We need the half of the left thigh that faces the robot's hip block. Measure from the hip axis, and inward from the seam with the outer half.

The thigh swings ±10° on a 5 mm shaft. The block's bearing face is 10.65 deep; beyond that depth, keep a radius of 15.5 mm round the axis clear. Ten millimetres above the axis the block has a curved slot, 4.7 wide, in a wall from 10.9 to 12.4 deep. Its ends must stop the thigh, against 1 N m. Behind it, from 13.1 to 15.5, lies a lever's fork, 4.6 wide, which the thigh must move.

A motor lead with its plug on comes through 6.3 ahead and 2.4 above, and needs 4.6 mm. It runs on through the knee to the foot. A 4 mm pin with a link's eye lies 12 behind and 2 above. The link runs down the thigh's back to an eye 5 behind and 47 below, and reaches 6.5 deep. Two 2 x 8 screws arrive from the outer half, 3.5 ahead and 13 below, and 10 ahead and 29.5 below. The knee, 7 ahead and 49 below, has a 7 mm trunnion in a 17 mm barrel, with room for a tongue 7.3 deep. 60,000 a year.

One peg does both jobs at the hip: it stops the thigh in the block's slot and moves the lever behind it. It is 4.4 mm across and runs to 16 mm, through the whole fork, with a tapered tip that finds the way in. At the stop it takes 1 N m / 10 mm = 100 N, or 6.6 MPa in shear. Bending at its root has to be tested.

The face is 10.5 mm deep, 0.15 short of the block. Lower down, outside the 15.5 mm radius, a cheek fills the thigh out to about 17 mm.

A round hole passes the lead, and the rear upper corner is open for the link's eye and pin. Below it the back is open to a depth of 6.8 mm for the link. Two posts with 3.4 mm spigots locate the outer half and are cored for the screws. The knee tongue is 12.8 mm across, 7 mm deep and hollow.

Injection-moulded ABS makes peg, posts and 1.5 mm shell in one piece, drawn along the hip axis.

The model, in build123d:

```python
"""Left thigh inner.

x runs to the rear and y up from the floor, so the hip axis stands at (0, 134). The half is built with its depth from the seam
along +z, then mirrored, so that in the result the depth runs along -z."""

import math
from functools import cache
from build123d import *

WALL = 1.5
DRAFT = 1.0
BOSS_DRAFT = 0.6
PLAY = 0.3  # on the diameter of a free journal, and beside it
THIGH_X = 27.5
HIP = (0, 134)
KNEE = (-7, 85)
LINK_OFFSET = (12, 2)  # from hip and knee to the leg link's eyes
FACETED = (0.2, 0.74, 0.1, 0.18, 0.06)
THIGH_ROWS = [(-24.5, 89.5, -21, 91.3, 1.5), (5, 94.5, 3, 95.8, 1.5), (11.5, 112, 7, 113, 8), (17.8, 132, 13, 132, 3), (16.5, 142.5, 11, 140, 4),
              (4, 148.8, 2.5, 145, 5), (-10, 147.3, -6.5, 143, 6), (-20.5, 118, -15.5, 118, 14)]
THIGH_DEPTH = {True: ((95, 13.6), (142, 9.4)), False: 10.5}
THIGH_CHEEK_ROWS = [(-23.2, 90.4, -20, 92, 1.5), (3.6, 95.2, 1.8, 96.8, 1.5), (9.2, 112, 5.4, 112, 4), (10.5, 126, 5.5, 119, 2), (-16.2, 127, -13, 121, 2), (-20, 112, -15.6, 111, 8)]
THIGH_CHEEK_DEPTH = ((95, 17), (122, 15))
THIGH_SCREWS = [(-3.5, 121), (-10, 104.5)]
KNEE_LIP, KNEE_LIP_DEPTH = [(-21.4, 91.4), (-19.5, 91.7), (-18.9, 86.4), (-20.7, 86.2)], 8.5
PELVIS_SWEEP = 15.5  # radius that the thigh keeps clear round the hip
PANEL_SLEEVE = 7.5
PANEL_TAB_OUTLINE = [(2.3, 113.8), (4.8, 113), (7.7, 121.5), (5.3, 122.3)]
LINK_HALF_WIDTH = 6.5
HIP_SHAFT = 5
HIP_PEG = 4.4
HIP_PEG_RADIUS = 10
HIP_FLOOR = 5.5
HIP_WIRE_AT, HIP_WIRE_HOLE = (-6.3, 136.4), 4.6  # passes the motor's plug
HINGES = {"ankle": (23, 24, 12.8, 13, 8, 7), "knee": (17, 17.3, 12.8, 7, 8, 7), "elbow": (15, 11.8, 11.2, 6.4, 6.8, 6)}
PILOT = 1.6
SCREW_HOLE = 2.3
POST = 4.4
SPIGOT = 3.4
WELL = 6.7
WELL_BORE = 4.3
WELL_FLOOR = 2.6
LEVER_X = 12


def turn(point, angle, about=(0, 0)):
    c, s = math.cos(math.radians(angle)), math.sin(math.radians(angle))
    return about[0] + point[0] * c - point[1] * s, about[1] + point[0] * s + point[1] * c


def shifted(point, by):
    return point[0] + by[0], point[1] + by[1]


def depth_at(depth, v):
    if not isinstance(depth, tuple):
        return depth
    (v0, h0), (v1, h1) = depth
    return h0 + (h1 - h0) * (v - v0) / (v1 - v0)


def inward(points):
    """At each corner of an outline, the move that takes both of its edges inward by 1."""
    way = math.copysign(1, sum(a[0] * b[1] - a[1] * b[0] for a, b in zip(points, points[1:] + points[:1])))
    normals = [Vector(a[1] - b[1], b[0] - a[0]).normalized() * way for a, b in zip(points, points[1:] + points[:1])]
    return [(m + n) / (1 + m.dot(n)) for m, n in zip(normals[-1:] + normals, normals)]


def spans(shares, count):
    """Straight runs and blends along a chain of corners, each as its control points (corner, share of the way to the next)."""
    runs = []
    for k, (start, end) in enumerate(shares):
        if start + end < 0.999:
            runs.append([(k, start), (k, 1 - end)])
        if k + 1 < count or len(shares) == count:
            runs.append([(k, 1 - end), (k, 1), ((k + 1) % count, shares[(k + 1) % len(shares)][0])])
    return runs


def skin(rows, depth, style=FACETED, wall=0.0, base=0.0):
    """A half body lofted from its seam to its side face, with every edge blended. With wall: the room inside it."""
    lean, knee, below, above, crown = style
    rim, face = [r[:2] for r in rows], [r[2:4] for r in rows]
    belt = [(a[0] + lean * (b[0] - a[0]), a[1] + lean * (b[1] - a[1])) for a, b in zip(rim, face)]
    rings = [[], [], []]
    for a, b, c, ma, mb, mc in zip(rim, belt, face, inward(rim), inward(belt), inward(face)):
        low, top = depth_at(base, a[1]), depth_at(depth, c[1])
        run = (Vector(c) - Vector(a)).dot(ma.normalized()) / ma.length
        first, second = math.atan2(run * lean, knee * (top - low)), math.atan2(run * (1 - lean), (1 - knee) * (top - low))
        mitre = wall / math.cos((second - first) / 2)
        a = Vector(a) + ma * (wall / math.cos(first))
        b = Vector(b) + mb * (mitre * math.cos((first + second) / 2))
        c = Vector(c) + mc * (wall * math.tan(math.pi / 4 - second / 2))
        rings[0].append(a + Vector(0, 0, depth_at(base, a.Y)))
        rings[1].append(b + Vector(0, 0, low + knee * (top - low) - mitre * math.sin((first + second) / 2)))
        rings[2].append(c + Vector(0, 0, depth_at(depth, c.Y) - wall))
    middle = sum(rings[2], Vector()) / len(rows)
    rings.append([p + (middle - p) * crown for p in rings[2]])
    shares = []
    for a, b in zip(rows, rows[1:] + rows[:1]):
        length = max(math.dist(a[:2], b[:2]), a[4] + b[4])
        length = a[4] + b[4] if a[4] + b[4] > 0.85 * length else length
        shares.append((a[4] / length, b[4] / length))

    def point(ring, corner):
        (i, s), (k, t) = ring, corner
        a, b = (r[k] + (r[(k + 1) % len(r)] - r[k]) * t for r in rings[i:i + 2])
        return a + (b - a) * s

    around, upward = spans(shares, len(rows)), spans([(0, below), (above, above), (1, 0)], 3)[:-1]
    faces = [Face.make_bezier_surface([[point(r, c) for c in run] for r in rise]) for run in around for rise in upward]
    for ring in ((0, 0), (2, 1)):
        faces.append(Face(Wire([Edge.make_bezier(*(point(ring, c) for c in run)) for run in around])))
    return Solid(Shell(faces)).fix()


def peg(at, d, h0, h1, draft=DRAFT):
    """A round form, d across at h0, that narrows toward h1 by its draft (or widens, if that is negative)."""
    plane, length = Plane((*at, h0), x_dir=(0.6, 0.8, 0), z_dir=(0, 0, math.copysign(1, h1 - h0))), abs(h1 - h0)
    return Solid.make_cone(d / 2, d / 2 - length * math.tan(math.radians(draft)), length, plane) if draft else Solid.make_cylinder(d / 2, length, plane)


def inset(points, by):
    return [(p[0] + m.X * by, p[1] + m.Y * by) for p, m in zip(points, inward(points))]


def prism(points, h0, h1, draft=DRAFT, radius=0.0):
    """An outline at h0 with rounded corners, drawn to h1 with its draft."""
    wires = []
    for h, by in ((h0, 0), (h1, abs(h1 - h0) * math.tan(math.radians(draft)))):
        wire = Wire.make_polygon([(*p, h) for p in inset(points, by)])
        wires.append(wire.fillet_2d(radius - by, wire.vertices()) if radius else wire)
    return Solid.make_loft(wires, ruled=True)


def box(u0, u1, v0, v1):
    return [(u0, v0), (u1, v0), (u1, v1), (u0, v1)]


def turned(profile, at=(0, 0)):
    """A profile (radius, h) revolved about the pull."""
    outline = Face(Wire.make_polygon([(at[0] + 0.6 * r, at[1] + 0.8 * r, h) for r, h in profile]))
    return Solid.revolve(outline, 360, Axis((*at, 0), (0, 0, 1)))


def bosses(places, screwed, start=0.0):
    return [peg(at, WELL if screwed else POST, start, 30, -BOSS_DRAFT) for at in places]


def spigots(places, d=SPIGOT, root=0.0, long=0.8):
    return [turned([(0, root + 0.5), (d / 2, root + 0.5), (d / 2 - 0.02, root - long + 0.3), (d / 2 - 0.2, root - long), (0, root - long)], at) for at in places]


def pilot(at, mouth, end, d=PILOT):
    """A cored hole for a screw that cuts its own thread."""
    way = math.copysign(1, end - mouth)
    return peg(at, d + 0.06, mouth - 0.2 * way, end, BOSS_DRAFT)


def screw_ways(places, screwed, deep=6.0, d=PILOT):
    if screwed:
        seat, hole, head = SPIGOT / 2 + 0.03, SCREW_HOLE / 2, WELL_BORE / 2
        return [turned([(0, -0.05), (seat + 0.35, -0.05), (seat, 0.3), (seat, 0.9), (hole, 0.9), (hole + 0.02, WELL_FLOOR), (head, WELL_FLOOR), (head + 0.3, 30), (0, 30)], at) for at in places]
    return [pilot(at, -1.2, deep, d) for at in places]


def arch(name, at, wall=0.0):
    return peg(at, HINGES[name][0] + 1.4 + 2 * wall, 0, 25, -DRAFT)


def tongue(name, at, offset=0.0, wired=True):
    """Solids and hollows of the tongue. A wired one is open to its link and has a notch for the wires."""
    cap, _, d, half, neck, pin = HINGES[name]
    h, u, v = half + offset, *at
    solids = [peg(at, d, 0, h), prism(box(u - neck / 2, u + neck / 2, v + 1, v + cap / 2 + 2), 0, h) & arch(name, at, WALL / 2)]
    side = neck / 2 - WALL
    hollows = [peg(at, d - 2 * WALL, 0, h - WALL), prism(box(u - side, u + side, v + 1, v + cap / 2 + (3.5 if wired else 0)), 0, h - WALL), peg(at, pin + 0.2, h - 2, h + 1, 0)]
    return solids, hollows + [prism(box(u - 1.8, u + 1.8, v - d / 2 - 1, v), 0, 2)] * wired


LINK_TOP, LINK_BOTTOM = shifted(HIP, LINK_OFFSET), shifted(KNEE, LINK_OFFSET)
LINK_LENGTH = math.dist(HIP, KNEE)
LINK_LEAN = -math.degrees(math.atan2(HIP[0] - KNEE[0], HIP[1] - KNEE[1]))
HIP_PEG_AT = shifted(HIP, (0, HIP_PEG_RADIUS))


def along_link(points):
    return [turn(p, LINK_LEAN, LINK_BOTTOM) for p in points]


@cache
def thigh_half(outer):
    depth = THIGH_DEPTH[outer]
    solids, hollows = tongue("knee", KNEE)
    outside, room = skin(THIGH_ROWS, depth) + prism(KNEE_LIP, 0, KNEE_LIP_DEPTH, DRAFT, 0.5), skin(THIGH_ROWS, depth, wall=WALL)
    if outer:
        outside += prism(PANEL_TAB_OUTLINE, 9, depth_at(depth, PANEL_TAB_OUTLINE[0][1]) + 1)
        room -= peg(HIP, PANEL_SLEEVE + 2.3, 0, 20, -BOSS_DRAFT)
        r, well = HIP_SHAFT / 2 + 0.1, PANEL_SLEEVE / 2
        holes = [turned([(0, -1), (r, -1), (r + 0.07, HIP_FLOOR), (well, HIP_FLOOR), (well + 0.1, 15), (0, 15)], HIP)]
    else:
        outside += [skin(THIGH_CHEEK_ROWS, THIGH_CHEEK_DEPTH) - peg(HIP, 2 * PELVIS_SWEEP, 0, 20, -DRAFT),
                    turned([(0, 6), (HIP_PEG / 2 + 0.08, 6), (HIP_PEG / 2 - 0.02, THIGH_X - LEVER_X), (HIP_PEG / 2 - 0.4, THIGH_X - LEVER_X + 0.5), (0, THIGH_X - LEVER_X + 0.5)], HIP_PEG_AT)]
        room += skin(THIGH_CHEEK_ROWS, THIGH_CHEEK_DEPTH, wall=WALL + 0.2) - peg(HIP, 2 * (PELVIS_SWEEP + WALL), 0, 20, -DRAFT)
        room -= peg(HIP, HIP_SHAFT + 3, 0, 20, -BOSS_DRAFT)
        holes = [peg(HIP, HIP_SHAFT + 0.2, 11, -1, -BOSS_DRAFT), peg(HIP_WIRE_AT, HIP_WIRE_HOLE, 5, 15, 0), prism(box(LINK_TOP[0] - 4, 25, LINK_TOP[1] - 6, LINK_TOP[1] + 13), 0, 15)]
    with BuildPart() as half:
        add(outside)
        add(arch("knee", KNEE), mode=Mode.SUBTRACT)
        add(room - [arch("knee", KNEE, WALL), *bosses(THIGH_SCREWS, outer)], mode=Mode.SUBTRACT)
        add(prism(along_link(box(-4.6, 15, 0, LINK_LENGTH + 6.6)), 0, LINK_HALF_WIDTH + PLAY), mode=Mode.SUBTRACT)  # the leg link lies in the open back
        add([*solids, *spigots(THIGH_SCREWS * (not outer))])
        add([*hollows, *holes, *screw_ways(THIGH_SCREWS, outer, 9)], mode=Mode.SUBTRACT)
    return half.part


part = thigh_half(False)

result = mirror(part, Plane.XY)
```
